- Holds the short shaft that drives a robot's gripper plate: mitre gear on top, reducer input below.
- Datum: the underside of the aluminium wrist body; distances go up into it.
- Body: recess 98 across up to 19 mm, then a bore of 68 up to 58 mm, then a rough hole of 64.
- Shaft: runs in two ball bearings, 25 × 47 × 12.
- Mitre gear: 57 across, back of its hub at 99 mm, with a 2 mm spacer under it. Its teeth push sideways with 1.9 kN at about 111 mm.
- The reducer's turning face reaches up to 6 mm.
- Comes out downward as a unit, gear included.
- 400 a year.

The gear overhangs its bearings, so I want them far apart and the upper one close under the gear. The quill therefore reaches from 7 to 97 mm, beyond the body's bore, with a bearing in each end. Their centres are 78 mm apart, and the upper one carries 1.9 × 98.5 / 78 = 2.4 kN. If it stopped inside the bore, the spacing would be 38 mm and the load 4.9 kN.

The upper 40 mm is slimmed to 56 mm to clear the rough hole. The shank is 67.98 mm, a hand push fit, and a 96 mm flange takes four M5 screws. Two threaded holes in the flange jack the unit out.

Steel keeps a 4.5 mm wall stiff round the upper bearing. It is turned from C45 bar, and shank and both 47 mm seats are ground in one holding, so gear and reducer share one axis.

The model, in build123d:

```python
"""Quill. z = 0 is its lower end, 7 mm above the underside of the wrist body, and z points up into the body."""

import math
from collections import namedtuple
from build123d import *

Seat = namedtuple("Seat", "name plane d top floor cored fit", defaults=(0, False))  # round face or bore; cored: what is open before
Flat = namedtuple("Flat", "name plane x0 x1 y0 y1 top")  # oblong face, cleared from top down to its plane
Holes = namedtuple("Holes", "name plane spots d depth kind sink", defaults=("plain", None))  # plain, tapped or reamed; sink: (d, depth)
Keyseat = namedtuple("Keyseat", "d z key")  # in a shaft along z, facing +x
Turned = namedtuple("Turned", "outside inside ramps grooves mouth", defaults=((), (), (), 0))  # steps (diameter, length) from z = 0 up; mouth: the radius at the bore's ends
Groove = namedtuple("Groove", "z width d root")  # from z up, in the face of diameter d
Bearing = namedtuple("Bearing", "bore od width")
LEAD_IN = 0.5
PUSH = 0.02
CUTTER = 20  # leaves the corners of the oblong faces
DRILL_POINT = 140
PITCH = {3: 0.5, 4: 0.7, 5: 0.8, 6: 1, 8: 1.25, 10: 1.5, 12: 1.75, 16: 2, 20: 2.5}
CLEAR = {3: 3.4, 4: 4.5, 5: 5.5, 6: 6.6, 8: 9, 10: 11, 12: 13.5, 16: 17.5}


def polar(r, angle, about=(0, 0)):
    return (about[0] + r * math.cos(math.radians(angle)), about[1] + r * math.sin(math.radians(angle)))


def circle_of(r, count, first=0.0):
    return [polar(r, first + 360 * k / count) for k in range(count)]


def facing(way, x=0.0, y=0.0, z=0.0):
    """A plane that looks along one of the piece's axes. Its x is the piece's x, or y where it looks along x."""
    normal = Vector(*(float(way[1] == axis) for axis in "XYZ")) * (1 if way[0] == "+" else -1)
    return Plane((x, y, z), x_dir=(0, 1, 0) if way[1] == "X" else (1, 0, 0), z_dir=normal)


def length_of(piece):
    return sum(length for _, length in piece.outside)


B6005 = Bearing(25, 47, 12)
QUILL_D = 68
QUILL_FLANGE = (96, 5)
QUILL_SCREW_R = 41
QUILL_SCREWS = circle_of(QUILL_SCREW_R, 4, 45)
QUILL_NOSE = facing("-Z", z=7)
QUILL = Turned([(60, QUILL_NOSE.origin.Z), QUILL_FLANGE, (QUILL_D - PUSH, 38), (56, 40)], [(B6005.od, B6005.width), (42, 66), (B6005.od, B6005.width)])
QUILL_CUTS = [Holes("screw holes", QUILL_NOSE, QUILL_SCREWS, CLEAR[5], QUILL_FLANGE[1]), Holes("jacking threads", QUILL_NOSE, circle_of(QUILL_SCREW_R, 2), 5, QUILL_FLANGE[1], "tapped")]


def outline(points, radius=0):
    """A face through the points, with its corners rounded by radius or by a point's own third number."""
    corners = [p[:2] for p in points]
    if sum(a[0] * b[1] - a[1] * b[0] for a, b in zip(corners, corners[1:] + corners[:1])) < 0:
        corners.reverse()
    with BuildSketch() as sketch:
        Polygon(*corners, align=None)
        for x, y, *own in points:
            if r := own[0] if own else radius:
                fillet(sketch.vertices().sort_by_distance((x, y, 0))[0], r)
    return sketch.sketch.face()


def oblong(x0, x1, y0, y1, radius=0):
    return outline([(x0, y0), (x1, y0), (x1, y1), (x0, y1)], radius)


def spun(points, plane=Plane.XY):
    """Points (r, z), revolved about the plane's z."""
    with BuildPart() as solid:
        revolve(Plane.XZ * outline(points), Axis.Z)
    return solid.part.moved(plane.location)


def contour(steps, outward, ramps=()):
    """The points (r, z) along stepped diameters, with a lead-in on each standing edge."""
    points, z = [], 0
    for k, (d, length) in enumerate(steps):
        r = d / 2
        for end, other in ((0, k - 1), (1, k + 1)):
            drop = outward * (r - steps[other][0] / 2) if 0 <= other < len(steps) else math.inf
            edge = z + end * length
            if d and drop > 1.5 * LEAD_IN:
                deep, long = next(((ramp.drop, ramp.run) for ramp in ramps if math.isclose(ramp.z, edge, abs_tol=0.01)), (LEAD_IN, LEAD_IN))
                pair = [(r - outward * deep, edge), (r, edge + (-long if end else long))]
                points += pair[::-1] if end else pair
            else:
                points.append((r, edge))
        z += length
    return points


def turned(piece):
    length = length_of(piece)
    bore = [(piece.inside[0][0] / 2, z, piece.mouth) for z in (0, length)] if piece.mouth else contour(piece.inside or [(0, length)], -1)
    return spun(contour(piece.outside, 1, piece.ramps) + bore[::-1])


def drilled_depth(holes):
    """To the end of the drill's full diameter."""
    return holes.depth + {"plain": 0.5, "reamed": 1, "tapped": 2 * PITCH.get(holes.d, 0)}[holes.kind]


def drill_size(holes):
    return {"plain": holes.d, "reamed": round(holes.d) - 0.25, "tapped": holes.d - PITCH.get(holes.d, 0)}[holes.kind]


def cutters(cut):
    """What a machined feature takes away."""
    if isinstance(cut, Seat):
        r = cut.d / 2
        mouth = [(r, cut.top - LEAD_IN), (r + 2 * LEAD_IN, cut.top + LEAD_IN), (0, cut.top + LEAD_IN)] if cut.fit else [(r, cut.top), (0, cut.top)]
        return [spun([(0, cut.floor), (r, cut.floor), *mouth], cut.plane)]
    if isinstance(cut, Flat):
        return [Solid.extrude(cut.plane * oblong(cut.x0, cut.x1, cut.y0, cut.y1, CUTTER / 2), cut.plane.z_dir * cut.top)]
    if isinstance(cut, Groove):
        root, mouth = cut.root / 2, cut.d - cut.root / 2
        return [spun([(root, cut.z), (mouth, cut.z), (mouth, cut.z + cut.width), (root, cut.z + cut.width)])]
    if isinstance(cut, Keyseat):
        return [Plane((cut.d / 2 - cut.key.sunk, 0, cut.z), x_dir=(0, 0, 1), z_dir=(1, 0, 0)) * make_key(cut.key)]
    r, core, deep = cut.d / 2, drill_size(cut) / 2, drilled_depth(cut)
    mouth = [(0, 1), (cut.sink[0] / 2, 1), (cut.sink[0] / 2, -cut.sink[1]), (r, -cut.sink[1])] if cut.sink else [(0, 1), (r, 1)]
    step = [] if cut.kind == "plain" else [(r, -cut.depth), (core, -cut.depth)]
    tool = spun([*mouth, *step, (core, -deep), (0, -deep - core / math.tan(math.radians(DRILL_POINT / 2)))])
    return [tool.moved(cut.plane.location * Pos(x, y)) for x, y in cut.spots]


def machine(cuts):
    """Takes the features out of the part that is being built."""
    if cuts:
        add([tool for cut in cuts for tool in cutters(cut)], mode=Mode.SUBTRACT)


def make_key(key):
    with BuildPart() as part:
        with BuildSketch():
            SlotOverall(key.length, key.w)
        extrude(amount=key.h)
    return part.part


piece = QUILL
cuts = QUILL_CUTS

with BuildPart() as part:
    add(turned(piece))
    machine([*piece.grooves, *cuts])

result = part.part
```
